The hub of a robot's inner link is open at the top so that the reducer's screws can be tightened. A cap then closes it.

- The hub's recess is 116.4 mm across. It is milled to whatever depth brings the cap level with the hub's top.
- Inside it lies a well 111.6 mm across. Screw heads in the well reach to 12 mm below the hub's top.
- Two posts with M3 threads stand in the well, 35 mm either side of the axis.
- The cap turns with the link and carries no more than a resting hand.
- Its top is wiped clean, so nothing should stand up from it.
- It is in view and should match the link's paint.
- 800 a year, for dry rooms.

A top that wipes clean calls for countersunk screws, and these set the thickness. The countersink for an M3 head is 1.66 mm deep, more than a 1.5 mm sheet has. A 3.04 mm sheet leaves 1.38 mm under it.

The disc is 116 mm across, so it drops into the recess with 0.2 mm all round and rests on a rim 2.2 mm wide. The two posts hold it down.

In 5052 aluminium it weighs about 86 g, against 250 g in steel, and it takes the link's paint. It is laser cut, and its two countersunk holes are finished on a bench drill. No forming is needed.

The model, in CadQuery:

```python
"""Shoulder cap."""

import cadquery as cq

CLEAR = {3: 3.4, 4: 4.5, 5: 5.5, 6: 6.6}
SINK = {3: 6.72}  # ISO 10642 heads
CAP_D = 116
CAP_T = 3.04
CAP_SCREWS = [(-35, 0), (35, 0)]

result = (
    cq.Workplane("XY")
    .circle(CAP_D / 2)
    .extrude(CAP_T)
    .faces(">Z")
    .workplane(origin=(0, 0, CAP_T))
    .pushPoints(CAP_SCREWS)
    .cskHole(CLEAR[3], SINK[3], 90)
)
```
